When a hydraulic coupler is empty, this sliding part closes the space round its fixed 15.45 mm valve head, level with it, and holds twelve 4 mm locking balls outward. From its front face, the balls lie at 4.5 mm with their centres to be kept 14.25 mm from the axis; the surrounding bore is 24.65 mm to a shoulder at 11 mm, which must stop the part, and 26 mm beyond. A 24.5 mm plug pushes it back 17 mm, and after 8 mm it must pick up a valve flange, 20.8 mm across, whose front lies at 10 mm, against up to 77 N; a spring inside it swells to 21.3 mm, and another, 22.2 mm inside and 24.8 mm outside, returns it with 15 to 28 N and must drive it back under the balls. At assembly the valve head enters from behind; mud is usual, and 20,000 are made yearly.

The balls fix the outside: centres at 14.25 mm and a 2 mm ball radius give 24.5 mm, which also matches the plug. A 0.5 mm chamfer on the front edge lifts the balls as the ring returns.

The valve flange lies 10 mm back and must be met after 8 mm, so the front web is 2 mm thick. Its bore is 15.6 mm, 0.15 mm over the valve head, with a chamfer at the back to lead the head in at assembly.

Behind the web the ring is a thin skirt, bored 21.5 mm to clear the inner spring, which leaves a 1.5 mm wall. A 25.9 mm flange, 1 mm thick, meets the shoulder at 11 mm and gives the return spring a seat.

Loads are light, and every surface is round, so it is turned complete from 42CrMo4 bar and blackened.

CAD program (CadQuery, mm):

```python
"""Face ring."""

import cadquery as cq

FIT = 0.05
EDGE = 0.3
PLUG_D = 24.5
VALVE_D = 15.5
CHAMBER_D = 26
FACE_WEB, FACE_SKIRT_L, FACE_BORE, FLANGE_W = 2, 11, 21.5, 1
FACE_CHAMFER = 0.5  # lifts the balls, and leads the stem head in
FACE_L = FACE_SKIRT_L + FLANGE_W

FACE_OUTSIDE = [
    (PLUG_D / 2 - FACE_CHAMFER, 0), (PLUG_D / 2, FACE_CHAMFER), (PLUG_D / 2, FACE_SKIRT_L),
    (CHAMBER_D / 2 - FIT, FACE_SKIRT_L), (CHAMBER_D / 2 - FIT, FACE_L)]
FACE_INSIDE = [
    (VALVE_D / 2 + FIT, 0), (VALVE_D / 2 + FIT, FACE_WEB - FACE_CHAMFER),
    (VALVE_D / 2 + FIT + FACE_CHAMFER, FACE_WEB), (FACE_BORE / 2, FACE_WEB),
    (FACE_BORE / 2, FACE_L - EDGE), (FACE_BORE / 2 + EDGE, FACE_L)]

ring = (
    cq.Workplane("XZ")
    .polyline(FACE_OUTSIDE + FACE_INSIDE[::-1])
    .close()
    .revolve(360, (0, 0, 0), (0, 1, 0))
)

result = ring
```
